- In each pole of a circuit breaker, an insulating link pushes the moving contact carrier shut through this pin.
- Datum: the middle of the pole.
- Carrier: two stainless plates, 4 mm thick, with their inner faces 30.2 mm to each side and holes of 12 mm, countersunk 0.6 mm deep at 45° on both faces, so that one plate serves on either side. The pin must tie them together at that distance for good.
- Link: glass-epoxy laminate, 6 mm thick, in the middle, with a bore of 14 mm. It turns on the pin through a small angle at each operation.
- A moulded block between the plates leaves a channel 15 mm wide for the pin.
- Load: at 176 kA peak the contact fingers push with an estimated 9.7 kN, 80 mm from the carrier's pivot. The link acts at 84 mm, so it bears on the pin with 9.7 x 80 / 84 = 9.2 kN.
- A few operations a month; greased, 40 °C.
- 9,000 a year.

Bending rules here: 9.2 kN in the middle, over 64.4 mm between the plates' centres. Spread over the link's 6 mm, it makes 9,200 x (64.4 / 4 - 6 / 8) = 141 N m. The link's bore allows a pin of 13.9 mm, and in that the stress is 535 MPa.

The middle needs a hard steel for this, but the ends must spread when riveted. I turn the pin from 23MnB4, a cold-heading steel that does both. Only the part between the plates is induction-hardened, then ground to 13.9 mm, which also gives the link a hard, smooth journal. At least 1.1 mm of hard skin must be left after grinding; under it the stress is 535 x (6.95 - 1.1) / 6.95 = 450 MPa. The ends stay soft.

That middle is 60.4 mm long. Its shoulders set the plates' distance, so no spacers are needed. The countersinks on the inner faces are 13.2 mm wide and leave the shoulders a ring of only 0.35 mm to bear on, so their edges may be broken by 0.1 mm at most. The ends are 12 mm in diameter and, once riveted, 4 mm long, as thick as the plates, and are spread flush into countersinks 0.6 mm deep. The program draws them so. They are turned straight and 4.2 mm long: the extra 0.2 mm is 23 mm³, of which the two countersinks of a hole take 14, and the rest fills the end's chamfer and the play in the hole.

The part in build123d (millimetres):

```python
"""Cage pin, drawn as riveted between the plates; before that its ends are straight and 4.2 long. At 176 kA peak the link bears on its middle with 9.2 kN, which is 540 MPa in its hardened skin and 450 under it."""

from math import dist
from build123d import *

SINK = 0.6  # depth of the countersink that a stud is riveted flush into
RUN = 0.1  # a running pin under its hole
BAR_W = 60
CAGE_HALF = BAR_W / 2 + 0.2
CAGE_PIN_D = 14
CAGE_PIN_END = 12
LEAF_T = 4
CAGE_PLATE_X = CAGE_HALF + LEAF_T / 2


def contour(points):
    """A closed sketch of lines; a point in a list of its own is the middle of an arc."""
    edges, here, middle = [], points[0], None
    for p in [*points[1:], points[0]]:
        if isinstance(p, list):
            middle = p[0]
        elif dist(here, p) > 1e-6:
            edges.append(Edge.make_three_point_arc(here, middle, p) if middle else Edge.make_line(here, p))
            here, middle = p, None
    return Face(Wire(edges))


def spin(profile, mode=Mode.ADD):
    """Revolves a half section (radius, z) about z."""
    revolve(Plane.XZ * profile, Axis.Z, mode=mode)


def turned(steps, start=0, bore=0, edge=0.4):
    """Steps (diameter, length) along z, with both ends chamfered."""
    points, z = [], start
    for d, long in steps:
        points += [(d / 2, z), (d / 2, z + long)]
        z += long
    if edge:
        (a, _), (b, _) = points[0], points[-1]
        points = [(a - edge, start), (a, start + edge), *points[1:-1], (b, z - edge), (b - edge, z)]
    spin(contour([(bore / 2, start), *points, (bore / 2, z)]))


def rivet_head(d, end, inward):
    spin(contour([(0, end), (d / 2 + SINK, end), (d / 2, end + inward * SINK), (0, end + inward * SINK)]))


d = CAGE_PIN_D - RUN
shank = CAGE_PIN_END
half = CAGE_PLATE_X

with BuildPart() as piece:
    turned([(shank, LEAF_T), (d, 2 * half - LEAF_T), (shank, LEAF_T)], -half - LEAF_T / 2)
    for s in (-1, 1):
        rivet_head(shank, s * (half + LEAF_T / 2), -s)

result = piece.part
```
